With a pen tip, an electrician presses this button to prove that a circuit breaker trips. Depths run from the breaker's front face. The face cover is 2 mm thick with a 6.6 mm square window; beneath it lies a well 8.4 mm square with its floor at 6 mm, then a 5 mm bore to 11.5 mm and a 2.8 mm guide bore to 14 mm. A return spring of 4.4 mm outside diameter and 0.4 mm wire stands in the 5 mm bore and pushes back with 2 to 4 N. The trip bar's arm lies at 21.9 mm, is 3.9 mm wide and must be pushed down about 0.5 mm, but must not be touched at rest. Total force may be 15 N, and 200,000 are wanted a year.

The load is a few newtons and the arm belongs to a live mechanism's trip gear, so the button is one insulating moulding in PA6 V0, in a colour that is easy to find.

The head is 6.2 mm square, with 0.2 mm of play in the window. It stands 0.6 mm proud, enough to see but not to knock. A square collar of 7.8 mm under the face cover keeps the button in, and the well's floor stops it after 2.5 mm.

A 2.6 mm stem runs through the spring and the guide bore. It ends 1.2 mm above the arm, so tolerances cannot trip the breaker. The arm has moved its 0.5 mm after about 1.7 mm of stroke, which leaves 0.8 mm in hand.

The stem's end is rounded by 0.9 mm, which leads it into the bores and lets it slide on the tilting arm. Draft of 0.5° runs from the collar both ways.

The model, in CadQuery:

```python
"""Trip button.

z = 0 is the collar's underside, 3.5 mm below the breaker's front face at rest, and z points out of that face.
RIM, FACE, LAP and COLLAR_Z are heights above the breaker's back.
"""

import cadquery as cq

DRAFT = 0.5
RIM = 62
FACE = 64
LAP = 41
BUTTON_W = 6.2
COLLAR_Z = 60.5
FINGER_TOP = 1.1


def rect(width, r):
    """A square plan with rounded corners."""
    return cq.Sketch().rect(width, width).vertices().fillet(r)


button = (
    cq.Workplane("XY")
    .placeSketch(rect(BUTTON_W, 0.8))
    .extrude(FACE + 0.6 - COLLAR_Z, taper=DRAFT)
    .faces(">Z")
    .edges()
    .chamfer(0.3)
)

# collar and stem
collar = cq.Workplane("XY").placeSketch(rect(7.8, 1)).extrude(RIM - COLLAR_Z, taper=DRAFT)
stem = (
    cq.Workplane("YX")  # faces down
    .circle(2.6 / 2)
    .extrude(COLLAR_Z - (LAP + FINGER_TOP + 1.2), taper=DRAFT)
    .faces("<Z")
    .edges()
    .fillet(0.9)
)

result = button.union(collar).union(stem)
```
